At the end of a robot's 770 mm swinging link, this housing holds the elbow drive and, square to it, the drive that rolls the forearm. With the origin on the elbow axis (y), x forward and z up, it takes a reducer at y = −52 (130 mm spigot, 16 M6 on 145) and its 100 mm square motor at y = 4 (95 mm pilot, four M8 on 115); along x at z = 195 a second reducer at x = 162 (116 mm spigot, 12 M5 on 130) and a 150 mm seal ending at x = 192; a 140 x 190 mm plate at x = −60, centred at z = 215, with M5 screws on 112 x 162 and at y = ±60, two 5 mm dowels and a 0.5 mm gasket that clamps to 0.45; a cable box at y = −64, centred at x = 5 and z = 205 (four M5 on 69 x 69); and, on the motor's side, a conduit clamp at y = 66 (two M5, 46 mm apart) and a 32 mm hole for the elbow motor's leads. The forearm loads it with 160 N m at rest and 500 in an emergency stop, end stops 108 mm from the elbow axis take 1,000 N m, and 50 a year work in metal dust.

Every kilogram here loads the shoulder through 770 mm, so the housing is aluminium A356, heat-treated to T6. Two crossed drives with room for cables between them call for a cored casting, and 50 a year suit sand.

The elbow drive sits in a barrel of 176 mm diameter. Reducer and motor share one cross wall, 28 mm thick between their seats, which also holds the input's lip seal. The motor sits in the barrel, in a well about 148 mm wide; its last 45 mm, with the encoder and the plugs, stand out.

Above a hollow neck, a gear case runs from a box at the back into a round nose. Its roof is about 9 mm thick, and so is its floor ahead of the neck, whose hollow opens into the case. The sides are 17 mm thick near the back, where the plate's screws need metal. The seats for the forearm's reducer and seal are bored from the front in one direction, so they share an axis. A rib supports the nose.

Two cast lugs meet the end stops. Tapped holes in the neck hold the casting on the mill and are plugged afterwards.

CAD program (CadQuery, mm):

```python
"""Elbow housing. J2 is the shoulder's axis, J3 the elbow's, and J4 the one about which the forearm rolls."""

import math
import cadquery as cq

J4_Z = 195  # J3 to the forearm's axis
RANGE = {"J3": (-150, 78)}
DRAFT, STOCK = 1.5, 3  # castings: degrees, and machining stock
LEAD = 0.5  # lead-in chamfer of seats and spigots
RING_LEAD_ANGLE = 20  # degrees, lead-in of a bore that a spigot enters with its O-ring on; the mouth opens by half the ring's cord a side
ZERO_D = 4  # holes for the mastering gauge
STOP_POST = 18
STOP_PAD_T = 3
STOP_LUG_W = 36
OVERRUN = 1
STOP_HALF = STOP_POST / 2 + STOP_PAD_T
REDUCER_Y, MOTOR_Y = -52, 4  # faces for the reducer and the motor, at J2 and at J3
STOP_R = (134, 108)  # the stop blocks' distance from J2 and from J3
ELBOW_R, ELBOW_Y = 88, 135
ELBOW_BACK_X, J4_SEAT_X, NOSE_X, NOSE_R = -60, 162, 192, 83
GEARCASE_W, GEARCASE_H, GEARCASE_Z = 140, 190, J4_Z + 20
PAPER_SET = 0.45
J4_SEAL_D = 150
J4_SEAL_W = 8
JUNCTION = (5, -64, 205)  # where the harness enters the elbow
PITCH = {2: 0.4, 3: 0.5, 4: 0.7, 5: 0.8, 6: 1, 8: 1.25, 10: 1.5, 12: 1.75, 16: 2, 20: 2.5}
DOWEL_L = {3: 8, 4: 12, 5: 16, 8: 16}  # ISO 2338


class Servo:
    """A bought AC servo motor. z = 0 is its flange's face, and the shaft points to +z."""

    def __init__(self, pilot, bolts):
        self.pilot = pilot  # diameter, height
        self.bolts = bolts  # circle, thread


class Reducer:
    """A bought reducer with its output bearing. z = 0 is the back of its flange, and the output looks to +z."""

    def __init__(self, flange, spigot, bolts, drive, cord=0):
        self.flange = flange  # diameter, thickness
        self.spigot = spigot  # diameter, length behind the flange, height of the nose
        self.bolts = bolts  # circle, count, thread
        self.drive = drive  # the input's diameter, and its length behind the flange
        self.cord = cord  # of the O-ring on its spigot


SERVO_1500 = Servo((95, 3), (115, 8))
J3_GEAR = Reducer((160, 22), (130, 24, 38), (145, 16, 6), (34, 46), 3)
J4_GEAR = Reducer((142, 10), (116, 22, 10), (130, 12, 5), (60, 34))
WAY = {"+X": (1, 0, 0), "-X": (-1, 0, 0), "+Y": (0, 1, 0), "-Y": (0, -1, 0)}


def facing(way, at=(0, 0, 0)):
    """The plane through a point that looks along one of the ways. Its x is X, or Y on a face that looks along X."""
    return cq.Plane(origin=at, xDir=(0, 1, 0) if "X" in way else (1, 0, 0), normal=WAY[way])


def polar(r, degrees):
    return r * math.cos(math.radians(degrees)), r * math.sin(math.radians(degrees))


def circle_of(d, count):
    """A bolt circle; it straddles the x axis."""
    return [polar(d / 2, 180 / count + 360 * k / count) for k in range(count)]


def corners_of(w, h):
    return [(w / 2, h / 2), (-w / 2, h / 2), (-w / 2, -h / 2), (w / 2, -h / 2)]


def outline(points):
    """A sketch through points (x, y), or (x, y, radius) where the corner is rounded."""
    corners = [p[:2] for p in points]
    clockwise = sum(a[0] * b[1] - a[1] * b[0] for a, b in zip(corners, corners[1:] + corners[:1])) < 0
    if clockwise:
        corners = corners[::-1]
    sketch = cq.Sketch().face(cq.Wire.makePolygon([cq.Vector(*p) for p in corners], close=True)).clean()
    for x, y, radius in (p for p in points if len(p) == 3):
        sketch = sketch.reset().vertices(cq.NearestToPointSelector((x, y, 0))).fillet(radius).clean()
    return sketch.reset()


def turned(profile, plane=cq.Plane.named("XY")):
    """The solid of a profile (radius, height) about a plane's normal."""
    profile = [p for p, before in zip(profile, profile[-1:] + profile) if p[:2] != before[:2]]
    side = cq.Plane(origin=plane.origin, xDir=plane.xDir, normal=plane.xDir.cross(plane.zDir))
    return cq.Workplane(side).placeSketch(outline(profile)).revolve(360, (0, 0, 0), (0, 1, 0))


def drafted(sketch, plane, ahead, behind, draft=DRAFT):
    """A sketch on a parting plane, drawn out to both sides with draft."""
    front = cq.Workplane("XY").placeSketch(sketch).extrude(ahead, taper=draft)
    back = cq.Workplane("XY").placeSketch(sketch).extrude(behind, taper=draft).mirror("XY")
    return cq.Workplane(obj=front.union(back).val().moved(cq.Location(plane)))


def seat(way, at, d, depth, lead=LEAD, angle=45):
    """A bore with a flat floor and a lead-in, from its mouth inward. angle: the lead-in's, to the axis."""
    r, ramp = d / 2, lead / math.tan(math.radians(angle))
    return turned([(0, 0), (0, -depth), (r, -depth), (r, -ramp), (r + lead, 0)], facing(way, at))


def spot(way, at, d, height):
    """A round machined face: all that stands over it, up to a height, is taken off."""
    return cq.Workplane(facing(way, at)).circle(d / 2).extrude(height)


def flat(way, at, w, h, height, r):
    """An oblong machined face, pocket or window, from its floor outward."""
    return cq.Workplane(facing(way, at)).rect(w, h).extrude(height).edges("|" + way[1]).fillet(r)


def holes(way, at, points, d, depth, kind, run_out=1):
    """A pattern of holes in a face: "ream", "tap" (blind) or "tap through".
    run_out: how much deeper than the reamer the drill goes."""
    if kind == "tap through":
        profile = [(0, 0), (0, -depth), (d / 2, -depth), (d / 2, 0)]
    else:
        if kind == "tap":
            drill, drilled = round(d - PITCH[d] + 0.01, 1), depth + 2 * PITCH[d]
        else:
            drill, drilled = d - 0.2, depth + run_out
        point = drill / 2 * math.tan(math.radians(20))
        profile = [(0, 0), (0, -drilled - point), (drill / 2, -drilled), (drill / 2, -depth), (d / 2, -depth), (d / 2, 0)]
    hole = turned(profile).val()
    return cq.Workplane(facing(way, at)).pushPoints(points).eachpoint(lambda loc: hole.moved(loc), True)


def ring_seat(way, at, d, depth, cord):
    """A seat that a spigot enters with its O-ring on."""
    return seat(way, at, d, depth, cord / 2, RING_LEAD_ANGLE)


def case_holes(gear, way, at, depth):
    """Tapped holes for a reducer's flange."""
    return holes(way, at, circle_of(*gear.bolts[:2]), gear.bolts[2], depth, "tap")


def dowel_holes(way, at, points, d):
    """Reamed holes for half a dowel each"""
    return holes(way, at, points, d, DOWEL_L[d] / 2 + 0.5, "ream")


def zero_hole(way, at, depth=7):
    """Each joint has one on either side; at zero the two lie parallel and take the pins of the mastering gauge."""
    return holes(way, at, [(0, 0)], ZERO_D, depth, "ream", run_out=0)


def motor_holes(servo, way, at, depth):
    return holes(way, at, circle_of(servo.bolts[0], 4), servo.bolts[1], depth, "tap")


def drive_seats(gear, servo, x, z, seal_d, thread_depth):
    """J2 and J3 alike: a wall with the reducer on one side, and the motor and a lip seal on the other."""
    well = gear.spigot[1] + 4
    return {
        "reducer face": spot("-Y", (x, REDUCER_Y, z), gear.flange[0] + 3, STOCK + 1),
        "reducer seat": ring_seat("-Y", (x, REDUCER_Y, z), gear.spigot[0], well, gear.cord),
        "reducer bolts": case_holes(gear, "-Y", (x, REDUCER_Y, z), thread_depth),
        "motor face": spot("+Y", (x, MOTOR_Y, z), servo.bolts[0] + 24, STOCK + 1),
        "motor pilot": seat("+Y", (x, MOTOR_Y, z), servo.pilot[0], servo.pilot[1] + 1),
        "seal seat": seat("+Y", (x, MOTOR_Y - servo.pilot[1] - 1, z), seal_d, 18 - servo.pilot[1]),
        "input way": seat("+Y", (x, MOTOR_Y - 19, z), gear.drive[0] + 6, 10, lead=0),
        "motor bolts": motor_holes(servo, "+Y", (x, MOTOR_Y, z), 16),
    }


def stop_lug(centre, r, angle, way, inner):
    """A cast lug just past the place of a stop block, which is an angle from +z toward +x. way: 1 if it lies at the larger angle."""
    z, x = polar(1, angle + way * OVERRUN)
    along = cq.Plane(origin=(centre[0], 0, centre[1]), xDir=(x, 0, z), normal=(0, -1, 0))
    face, back = (-way * (STOP_HALF - 2 + w) for w in (0, STOP_LUG_W))
    roots = [(math.sqrt(inner**2 - y**2), y, 5) for y in (back, face)]
    return drafted(outline([*roots, (r + 10, face, 5), (r + 5, back, 8)]), along, 88, 8)


BACK_SCREWS = corners_of(112, 162)
BACK_PLATE_SCREWS, BACK_DOWELS = [(60, 0), (-60, 0)], [(60, -40), (-60, 40)]
J3_LEADS, J3_WAY_D = (-14, 67, 170), 32  # the motor's plugs pass this hole
JUNCTION_SCREWS = corners_of(69, 69)
HOLDER_AT, HOLDER_SCREWS = (-18, 66, 245), [(23, 0), (-23, 0)]
BACK_FACE = (ELBOW_BACK_X + PAPER_SET, 0, GEARCASE_Z)
NECK_BOSS_D, NECK_BOSS_H = 20, 13  # level bosses, on which the drill starts square on the sloping motor side
NECK_BOSS_Y, NECK_BOSS_Z = 109, 102
NECK_HOLES = [(14, 0), (68, 0)]
ELBOW_CUTS = {
    "fixture holes, link side": holes("-Y", (0, -55, 102), NECK_HOLES, 8, 16, "tap through"),
    "fixture holes, motor side": holes("+Y", (0, NECK_BOSS_Y, NECK_BOSS_Z), NECK_HOLES, 8, 25, "tap through"),
    "fixture holes, front": holes("+X", (94, 0, 100), [(-26, 0), (70, 0)], 8, 18, "tap through"),
    "fixture holes, back": holes("-X", (-56, 0, 100), [(-26, 0), (70, 0)], 8, 16, "tap through"),
    **drive_seats(J3_GEAR, SERVO_1500, 0, 0, 47, 16),
    "J3 grease port": holes("+Y", (0, MOTOR_Y, 0), [(58, 0), (-58, 0)], 8, 28, "tap through"),
    "holder face": flat("+Y", HOLDER_AT, 44, 76, 10, 11),
    "holder screws": holes("+Y", HOLDER_AT, [(y, x) for x, y in HOLDER_SCREWS], 5, 14, "tap through"),
    "grommet face": spot("+Y", J3_LEADS, J3_WAY_D + 10, 14),
    "J3 cable way": seat("+Y", J3_LEADS, J3_WAY_D, 18),
    "junction face": flat("-Y", JUNCTION, 96, 96, 16, 11),
    "cable way": seat("-Y", JUNCTION, 44, 16),
    "junction screws": holes("-Y", JUNCTION, JUNCTION_SCREWS, 5, 12, "tap through"),
    "back face": flat("-X", BACK_FACE, GEARCASE_W + 20, GEARCASE_H + 16, STOCK + 4, 11),
    "back screws": holes("-X", BACK_FACE, BACK_SCREWS + BACK_PLATE_SCREWS, 5, 13, "tap"),
    "back dowels": dowel_holes("-X", BACK_FACE, BACK_DOWELS, 5),
    "nose face": spot("+X", (NOSE_X, 0, J4_Z), 2 * NOSE_R + 8, 12),
    "J4 seal seat": seat("+X", (NOSE_X, 0, J4_Z), J4_SEAL_D, J4_SEAL_W),
    "J4 flange room": seat("+X", (NOSE_X - J4_SEAL_W, 0, J4_Z), J4_GEAR.flange[0] + 2, NOSE_X - J4_SEAL_W - J4_SEAT_X, lead=0),
    "J4 reducer seat": seat("+X", (J4_SEAT_X, 0, J4_Z), J4_GEAR.spigot[0], 24),
    "J4 reducer bolts": case_holes(J4_GEAR, "+X", (J4_SEAT_X, 0, J4_Z), 12),
    "J3 zero": zero_hole("-X", (-ELBOW_R, -40, 0)),
    "J4 zero": zero_hole("+Y", (J4_SEAT_X - 4, NOSE_R, J4_Z), 5),
}
GEARCASE_ROWS = [(-70, 140, 119, 311, 28), (-20, 140, 119, 311, 28), (30, 142, 119, 310, 32), (75, 150, 117, 302, 48), (115, 158, 115, 287, 68), (155, 160, 114, 276, 78)]
GEARROOM_ROWS = [(-44, 106, 128, 302, 22), (-5, 106, 128, 302, 22), (35, 106, 128, 301, 24), (72, 122, 126, 293, 38), (106, 138, 125, 281, 56), (140, 142, 124, 268, 68)]


def gearcase_section(x, w, z0, z1, r):
    """A rounded section whose top and bottom fall away from the parting."""
    fall = w / 2 * math.tan(math.radians(2))
    section = outline([(0, z0), (w / 2, z0 + fall, r), (w / 2, z1 - fall, r), (0, z1), (-w / 2, z1 - fall, r), (-w / 2, z0 + fall, r)])
    return section.moved(cq.Location((0, 0, x)))


def lofted(rows):
    """The solid through a table of gear case sections."""
    side = cq.Location(cq.Plane.named("YZ"))
    wires = [face.outerWire() for row in rows for face in gearcase_section(*row).moved(side)]
    return cq.Workplane(obj=cq.Solid.makeLoft(wires))


def elbow_skin():
    """The J3 barrel, a ribbed neck, and the J4 gear case that runs from a box into a round nose."""
    parting = cq.Plane.named("XZ")
    back = cq.Workplane("XY").placeSketch(
        outline([(ELBOW_BACK_X - 5, 0), (ELBOW_BACK_X - 2, 100), (-100, 100), (-100, -100), (ELBOW_BACK_X - 2, -100)])
    ).extrude(400)
    nose = turned([(0, 140), (76, 140), (NOSE_R, 152, 6), (NOSE_R, NOSE_X + STOCK), (0, NOSE_X + 12)], facing("+X", (0, 0, J4_Z)))
    barrel = turned([(0, REDUCER_Y - STOCK), (ELBOW_R - 1.5, REDUCER_Y - STOCK, 4), (ELBOW_R, 0), (ELBOW_R - 3.5, ELBOW_Y, 7), (0, ELBOW_Y)], facing("+Y"))
    neck_side = cq.Workplane("YZ").placeSketch(outline([(-50, 0), (126, 0), (126, 60, 60), (56, 185), (-50, 185)])).extrude(150, both=True)
    neck = (
        drafted(outline([(-52, 10, 10), (76, 10, 10), (104, 180, 10), (-52, 180, 10)]), parting, 60, 140)
        .intersect(neck_side)
        .edges()
        .filter(lambda e: abs(e.Center().y) > 45 and e.BoundingBox().zlen > 12)
        .fillet(9)
    )
    rib = drafted(outline([(60, 5), (84, 5), (165, 122), (60, 122)]), parting, 9, 9, 8)  # rib under the nose
    bosses = (
        cq.Workplane(facing("+Y", (0, NECK_BOSS_Y - NECK_BOSS_H, NECK_BOSS_Z)))
        .pushPoints(NECK_HOLES)
        .circle(NECK_BOSS_D / 2)
        .extrude(NECK_BOSS_H, taper=5)
    )
    skin = lofted(GEARCASE_ROWS).cut(back).union(nose).union(barrel).union(neck).union(rib).union(bosses)
    for angle, way in zip(RANGE["J3"], (1, -1)):
        skin = skin.union(stop_lug((0, 0), STOP_R[1], 180 - angle, way, ELBOW_R - 4))
    motor_room = turned([(0, MOTOR_Y - 1), (42, MOTOR_Y - 1), (44, MOTOR_Y + STOCK), (74, MOTOR_Y + STOCK, 4), (77.5, ELBOW_Y + 5), (0, ELBOW_Y + 5)], facing("+Y"))
    reducer_room = turned([(0, 27), (60, 27, 4), (62, 60), (0, 60)], facing("-Y"))
    return skin.cut(motor_room).cut(reducer_room)


def elbow_cores():
    """The room for the J4 drive and the hollow of the neck, with prints through the nose and the back."""
    back_limit = cq.Workplane("XY").placeSketch(outline([(-105, 0), (-102, 70), (0, 70), (0, -70), (-102, -70)])).extrude(400)
    back_print = cq.Workplane("YZ").placeSketch(gearcase_section(-110, 102, 133, 297, 26)).extrude(70).intersect(back_limit)
    nose_print = turned([(0, 130), (55, 130), (55, J4_SEAT_X + STOCK), (69, J4_SEAT_X + STOCK), (69, NOSE_X + 40), (0, NOSE_X + 48)], facing("+X", (0, 0, J4_Z)))
    neck_hollow = (
        cq.Workplane("YZ", origin=(-41, 0, 0))
        .placeSketch(outline([(-40, 60), (112, 60), (62, 150), (-53, 150), (-53, 131, 6), (-40, 120, 10)]))
        .extrude(118)
        .cut(cq.Workplane("XZ").circle(ELBOW_R).extrude(150, both=True))
    )
    return lofted(GEARROOM_ROWS).union(back_print).union(nose_print).union(neck_hollow)


elbow = elbow_skin().cut(elbow_cores())
for cutter in ELBOW_CUTS.values():
    elbow = elbow.cut(cutter)

result = elbow
```
